Two equal pulleys, one at each end of a robot's upper arm, carry the wrist's bending motion by a belt 6 mm wide with 3 mm pitch, so 200 are made a year. Each sits on an 11 mm tube with a 9 mm bore that ends flush with the pulley's outer face; the tube's last 4 mm are turned down to 10.5 mm and cut by four 2 mm slots. A plastic bush fills the tube's bore. The lane is 7 mm long between loose washers, and the next pulley outward guides the belt's outer edge. The pulley has to pass a 54 mm opening, carry 6 Nm when the drive slips, and come off again in a workshop whenever a belt is changed.

The larger the pulley, the lower the belt's pull, so I fill the opening. With 52 teeth the belt's back stands at 51.4 mm and the single flange at 52 mm, which passes 54. The pull is then 6 Nm / 24.8 mm = 240 N.

It is turned from 7075-T6, with milled grooves. The bore is 11 mm for half the length. Beyond that, four broached tongues, 2.01 mm wide and 3.5 mm long, push into the tube's slots with a light press and no glue. They stop 0.15 mm short of the tube's bore and clear the bush. At 6 Nm their flanks see about 150 MPa.

Six 11 mm holes on a 29 mm circle lighten the web and give a puller its grip. The flange is on the inner side, so the belt slides on from outside before the next pulley follows.

The part in CadQuery (millimetres):

```python
"""Bend pulley."""

import math
import cadquery as cq

SNUG = 0.01  # light press of a bearing's seat, and of tongues that are drawn off again
NEST = ("grip", "roll", "bend", "forearm", "elbow", "shoulder")
NEST_D = dict(zip(NEST, (5, 8, 11, 15, 20, 25)))
NEST_BORE = dict(zip(NEST, (0, 6, 9, 12, 16, 21)))
NEST_SEAT = dict(zip(NEST, (4, 7.5, 10.5, 14.5, 19.5, 24.5)))  # at each end
NEST_SLOT = dict(zip(NEST[1:], (1.6, 2, 3, 4, 5)))
TONGUE_ROOM, TONGUE_LIFT = 0.5, 0.15  # along the tube, to set its end float with a feeler; above the tube's bore, to clear the bush
MITRES = dict(zip(NEST, ((1, 16, 16, 3.5, 6.2, 9.5), (1, 22, 22, 3.5, 10, 14), (1, 30, 30, 4.9, 14.5, 18.5),
                         (1, 36, 36, 3.5, 19, 24), (1.5, 30, 30, 5.6, 24.5, 31.5), (2, 28, 28, 7, 32, 40))))
PULLEYS = dict(zip(NEST, ((3, 30, 4, 45, 20, 25), (3, 45, 6, 51, 12.5, 19.5), (3, 52, 6, 52, 5, 12), (3, 52, 6, 52, -2.5, 4.5), (5, 28, 15, 48, -19.5, -3))))
GT = {3: dict(line=0.38, groove=2, depth=1.2, back=1.25, flange=0.8), 5: dict(line=0.57, groove=3.2, depth=2, back=1.9, flange=1)}  # round-bottomed GT grooves


def seat_l(drive):
    return MITRES[drive][5] - MITRES[drive][4]


def tongue_r(drive):
    return NEST_BORE[drive] / 2 + TONGUE_LIFT


def tongued_bore(drive, z, depth):
    """The broached hole that fits a shaft's end, with tongues that are pushed in without play."""
    plane = cq.Workplane("XY", origin=(0, 0, z))
    width = NEST_SLOT[drive] + SNUG
    return (
        plane.circle(NEST_SEAT[drive] / 2).extrude(depth)
        .cut(plane.rect(NEST_D[drive], width).extrude(depth))
        .cut(plane.rect(width, NEST_D[drive]).extrude(depth))
    )


def tongue_l(drive):
    return seat_l(drive) - TONGUE_ROOM


def pulley_r(drive):
    pitch, teeth = PULLEYS[drive][:2]
    return round(pitch * teeth / math.pi / 2 - GT[pitch]["line"], 2)


def pulley_l(drive):
    return PULLEYS[drive][5] - PULLEYS[drive][4]


def toothed_rim(drive, *inside):
    """One flange at z = 0; the next pulley's flange guides the belt's other edge. inside: the rest of its section, from the outer face round to the flange."""
    pitch, teeth, _, flange_d = PULLEYS[drive][:4]
    r, length, gt = pulley_r(drive), pulley_l(drive), GT[pitch]
    section = [
        (flange_d / 2 - 0.2, 0), (flange_d / 2, 0.2), (flange_d / 2, gt["flange"]), (r, gt["flange"]),
        (r, length - 0.2), (r - 0.2, length), *inside,
    ]
    grooves = (
        cq.Workplane("XY", origin=(0, 0, gt["flange"]))
        .polarArray(r, 180 / teeth, 360, teeth)
        .slot2D(2 * gt["depth"], gt["groove"])
        .extrude(length)
    )
    return cq.Workplane("XZ").polyline(section).close().revolve(360, (0, 0, 0), (0, 1, 0)).cut(grooves)


drive = "bend"

bore, length = NEST_D[drive] / 2, pulley_l(drive)
step, web = length - tongue_l(drive), pulley_r(drive) - GT[PULLEYS[drive][0]]["depth"] - bore
circle = round(2 * bore + web)

holes = (
    cq.Workplane("XY")
    .polarArray(circle / 2, 30, 360, 6)
    .circle(int(min(web - 3.5, circle / 2 - 3, 11)) / 2)
    .extrude(length)
)
result = (
    toothed_rim(drive, (tongue_r(drive), length), (tongue_r(drive), step), (bore, step), (bore, 0.3), (bore + 0.3, 0))
    .cut(tongued_bore(drive, step, tongue_l(drive)))
    .cut(holes)
)
```
